Pesticide is broken into droplets by flinging it off a rim at up to 20,000 rpm, and this is the spinning piece, on a 6 mm motor shaft that gives up to 0.17 N m. The shaft has a flat 2.5 mm from its centre over its last 5 mm and an M3 thread in its end; with that end as zero, liquid falls from a ring 46 to 49 mm across that stops 5 mm above, under a fixed hood 78 mm across. A flat cover ring, 52 mm inside, 70 mm outside and 1.5 mm thick, is to be welded on top with its underside 2.5 mm above zero, and the yearly need is 80,000.

Liquid has to be brought up to rim speed and split into even streams, so the disc has 24 straight vanes, 1.2 mm thick and 2.5 mm high. They start at a radius of 16 mm, inside the place where the liquid lands, so they catch it as it falls. The cover is to be welded to their tops, which stand just at the height of its underside. Flat tops would leave nothing to melt, and the weld would be weak, so each vane has a pointed ridge along its top, 0.5 mm wide and 0.4 mm high, from a radius of 26.5 mm to its outer end, which an ultrasonic weld then melts down.

At 70 mm across, the rim moves at 73 m/s. The stress beside the centre hole is about 0.83 × 1,410 × 73² = 6 MPa, far below what acetal stands. Acetal also takes up little water, so the disc keeps its balance, and it moulds and welds well.

The web is 2 mm thick and lies just beyond the shaft's end. An 11 mm hub reaches 3 mm up the shaft with a matching flat, which carries the torque; an M3 screw through the 3.3 mm hole only holds the disc on. All the shapes draw straight out of the mould, so no slide leaves a mark to upset the balance.

CAD program (CadQuery, mm):

```python
"""Atomizer disc. z runs down: the shaft's end lies at z = 376, and the vanes and hub rise from there toward lower z."""

import math
import cadquery as cq

DRAFT = 1
DISC_Z = 376
DISC_D = 70
DISC_VANES = 24


def tan(degrees):
    return math.tan(math.radians(degrees))


def turned(profile):
    """A profile of (radius, z) turned about z."""
    return cq.Workplane("XZ").polyline(profile).close().revolve(360, (0, 0, 0), (0, 1, 0))


def post(d, z0, z1, draft=0):
    """A round of diameter d at z0 that narrows toward z1."""
    return turned([(0, z0), (d / 2, z0), (d / 2 - abs(z1 - z0) * tan(draft), z1), (0, z1)])


def cored(d, z0, z1, draft=DRAFT):
    """A moulded hole of diameter d at z0 that widens toward z1."""
    return post(d, z0, z1, -draft)


def flatted(d, flat, z, height):
    """A round with one flat, as on a motor's shaft."""
    half = math.sqrt((d / 2) ** 2 - flat**2)
    return (
        cq.Workplane("XY", origin=(0, 0, z))
        .moveTo(flat, -half)
        .lineTo(flat, half)
        .threePointArc((-d / 2, 0), (flat, -half))
        .close()
        .extrude(height)
    )


vane = cq.Workplane("XY").box(DISC_D / 2 - 16.5, 1.2, 2.5, centered=(False, True, False)).translate((16, 0, DISC_Z - 2.5))
# a ridge that melts as the cover is welded on
ridge = (
    cq.Workplane("YZ", origin=(26.5, 0, 0))
    .polyline([(-0.25, DISC_Z - 2.5), (0.25, DISC_Z - 2.5), (0, DISC_Z - 2.9)])
    .close()
    .extrude(DISC_D / 2 - 27)
)
vane = vane.union(ridge)
vanes = cq.Workplane("XY").polarArray(0, 0, 360, DISC_VANES).eachpoint(lambda loc: vane.val().moved(loc))

disc = (
    post(DISC_D, DISC_Z + 2, DISC_Z, 3)
    .union(post(11, DISC_Z, DISC_Z - 3, 2))
    .union(vanes)
    .cut(flatted(6.05, 2.52, DISC_Z, -3))
    .cut(cored(3.3, DISC_Z + 2, DISC_Z))
)

result = disc
```
